A child's mop bucket must hold at least 1 litre and pour. Measure from the centre of its base, x lengthwise. It stands in a basket on two ribs at x = ±50, whose ends rise 9 mm and leave 76 mm between them. The basket's walls allow 86 mm to each side and 56 mm forward; its front ends 48 mm up, and its sides end 75 mm up beside the bucket's middle, rising rearward.

A carrying handle turns on the line x = 0, 98 mm up: its 4.6 mm pivots enter from outside, with shoulders 134.6 mm apart and, 4.8 mm inside each shoulder, a split 6 mm head that snaps through the wall. Laid down over the end away from the wringer, the handle rests on the rim there with its grip, which is 6.5 mm high and lies about 92 mm from the middle. A wringer rests on the rim from x = 23 to the end, 95 mm up. It hooks under an outward step 86 mm up, at (89, 0) and (34, ±62). Its well hangs 20 mm into the bucket, and at its foot reaches x = 78 and 56 mm to each side.

The mop pushes the wringer down with 50 N, and the full bucket is lifted with about 14 N. Yearly need: 100,000.

The bucket is a polypropylene moulding with 1.8 mm walls, in one piece so that there is no seam to leak. An oval uses the basket's width: 142 x 98 mm at the base, flaring by about 7 degrees, which also frees the core. The inside averages about 125 cm² up to the step, and with the collar above it the bucket holds 1.2 litres.

At 86 mm the wall steps out into a collar, 178 x 134 mm. The step gives the wringer's hooks their ledge and stiffens the rim that takes the 50 N. The rim is flat where the wringer lies. The other end has a rounded spout.

At the middle of each long side the collar rises into an ear with a 5 mm hole, which leaves the pivot 0.4 mm of play. About 5 mm of wall stands above the hole, for a load of 7 N. Two side cores form the holes. The base's edge is rounded by 8 mm and sits between the ribs' ends.

CAD program (FreeCAD, mm):

```python
"""Bucket."""

import FreeCAD as App
import Part
from FreeCAD import Vector
from math import atan, cos, degrees, radians, sin, tan

THIN = 1.8
DRAFT = 1
OVAL_A, OVAL_B, OVAL_C = 89, 67, 30  # half length, half width, centres of the end arcs
BUCKET_H, EAR_H, COLLAR_END_H = 95, 106, 100
BODY_IN, BASE_IN, BASE_ROUND = 7, 18, 8  # how far the body lies inside the collar, at its top and its base
STEP_Z = 86
SPOUT_X, SPOUT_R = -76, 22
PIVOT_Z = 98
PIVOT_D = 5
BAIL_GRIP_H = 6.5


def rise(length, angle=DRAFT):
    return length * tan(radians(angle))


OVAL_R = OVAL_A - OVAL_C
OVAL_D = (OVAL_C**2 - (OVAL_B - OVAL_R) ** 2) / (2 * (OVAL_B - OVAL_R))  # the side arcs' centres, across the middle
OVAL_JOIN = degrees(atan(OVAL_C / OVAL_D))  # where a side arc ends


def oval(out, z):
    """The bucket's four-arc outline, grown by out, at the height z."""
    r = OVAL_R + out
    x, y = OVAL_C + r * sin(radians(OVAL_JOIN)), r * cos(radians(OVAL_JOIN))
    a, b = OVAL_A + out, OVAL_B + out
    arcs = [
        Part.Arc(Vector(x, -y, z), Vector(a, 0, z), Vector(x, y, z)),
        Part.Arc(Vector(x, y, z), Vector(0, b, z), Vector(-x, y, z)),
        Part.Arc(Vector(-x, y, z), Vector(-a, 0, z), Vector(-x, -y, z)),
        Part.Arc(Vector(-x, -y, z), Vector(0, -b, z), Vector(x, -y, z)),
    ]
    return Part.Wire([arc.toShape() for arc in arcs])


def bucket_profile():
    """All that lies above the bucket's top edge: the spout's lip, the raised collar, the ears and the wringer's seat."""
    lip, far = PIVOT_Z - BAIL_GRIP_H / 2, 2 * OVAL_A
    corners = [(12 - OVAL_A, COLLAR_END_H, 4), (8, EAR_H + 0.5, 7), (11, BUCKET_H, 2)]  # x, z, rounding
    outline = [(-far, lip), (6 - OVAL_A, lip), *[c[:2] for c in corners], (far, BUCKET_H), (far, far), (-far, far)]
    points = [Vector(x, far, z) for x, z in outline]
    above = Part.Face(Part.makePolygon(points + points[:1])).extrude(Vector(0, -2 * far, 0))
    for x, z, r in corners:
        corner = Vector(x, 0, z)
        edge = min(above.Edges, key=lambda e: e.CenterOfMass.distanceToPoint(corner))
        above = above.makeFillet(r, [edge])
    return above


def pail(inset):
    """The bucket's body, filled, and running on past the top edge."""
    low, top = STEP_Z + inset, EAR_H + 4
    collar = Part.makeLoft([oval(rise(z - BUCKET_H) - inset, z) for z in (low, top)], True, True)
    spout = Part.makeCone(SPOUT_R - 1 - inset, SPOUT_R + 1.5 - inset, top - low, Vector(SPOUT_X, 0, low))
    collar = collar.fuse(spout).removeSplitter()
    body = Part.makeLoft(
        [oval((BASE_IN - BODY_IN) * z / STEP_Z - BASE_IN - inset, z) for z in (inset, BUCKET_H)], True, True
    )
    base_edges = [e for e in body.Edges if all(abs(v.Z - inset) < 0.01 for v in e.Vertexes)]
    return body.makeFillet(BASE_ROUND - inset, base_edges).fuse(collar).removeSplitter()


pivot = Part.makeCylinder(PIVOT_D / 2, 3 * OVAL_B, Vector(0, -1.5 * OVAL_B, PIVOT_Z), Vector(0, 1, 0))

result = pail(0).cut(pail(THIN)).cut(bucket_profile()).cut(pivot).removeSplitter()
Part.show(result)
```
